On each leg of a height-adjustable toilet frame, a coated upright, 25.1 mm in diameter, slides inside a steel sleeve. The sleeve's sawn mouth would scrape the paint. Design the part that covers the mouth and guides the upright.

The datum is the sleeve's mouth. The sleeve is 28.1 mm over its coating and has a 3.5 mm hole straight through both walls, 9 mm below the mouth. The edge of the nearest locking hole is 21.7 mm below the mouth and must stay clear. Above the mouth there is 20 mm of room.

The part carries no weight, only light side pressure from the upright. It must stay on when the leg is pulled off and pushed back, and it is fitted by hand pressure or a simple press. 160,000 are needed each year, for use in damp rooms.

PP slides well on paint, shrugs off cleaners and stretches enough to snap on. At 160,000 a year an injection mould with a straight pull is the cheap way to make it.

The ring is 18 mm high. A 15 mm skirt with a 1.8 mm wall grips the sleeve and stops well short of the locking hole. Its seat is 28.0 mm at the mouth, slightly tight on the coat, and opens by 0.3 mm toward the bottom as draft.

Above the mouth a 3 mm lip closes in to a 25.4 mm bore. That leaves the coated upright about 0.3 mm of play on the diameter and keeps it off the steel edge.

The ring's grip can relax with time, so two pips inside the skirt stand 0.6 mm into the sleeve's cross hole. They are ramped both ways, to pass the sleeve's mouth and to strip from the mould core. The top outer edge is rounded to 1.5 mm.

CAD program (CadQuery, mm):

```python
"""Collar."""

from math import radians, tan
import cadquery as cq

HOOP_D = 25
SLEEVE_D = 28
RING_H, RING_WALL, RING_EDGE_R = 18, 2, 1.5
RING_LIP, RING_PLAY = 3, 0.4  # the lip's length and its room on the bare inner tube, for the coat and a sliding fit
PIP_AT, PIP_D, PIP_H = 9, 3.5, 0.6  # two pips snap into a cross hole under each ring, ramped both ways to strip from the core
DRAFT = 0.6  # of moulded walls
tube_d = SLEEVE_D
slider_d = HOOP_D

skirt, seat, lip = RING_H - RING_LIP, tube_d / 2, (slider_d + RING_PLAY) / 2
ring = (
    cq.Workplane("XY", origin=(0, 0, -skirt))
    .circle(tube_d / 2 + RING_WALL)
    .extrude(RING_H, taper=DRAFT)
    .faces(">Z")
    .edges()
    .fillet(RING_EDGE_R)
)
seat_bore = (
    cq.Workplane("XY", origin=(0, 0, -skirt))
    .circle(seat + skirt * tan(radians(DRAFT)))
    .extrude(skirt, taper=DRAFT)
)
lip_bore = (
    cq.Workplane("XY")
    .circle(lip + RING_LIP * tan(radians(DRAFT)))
    .extrude(RING_LIP, taper=DRAFT)
)
ring = ring.cut(seat_bore).cut(lip_bore)
for s in (-1, 1):
    pip = cq.Solid.makeCone(
        PIP_D / 4,
        PIP_D / 4 + 2 * PIP_H,
        2 * PIP_H,
        pnt=cq.Vector(s * (tube_d / 2 - PIP_H), 0, -PIP_AT),
        dir=cq.Vector(s, 0, 0),
    )
    ring = ring.union(cq.Workplane(obj=pip))

result = ring
```
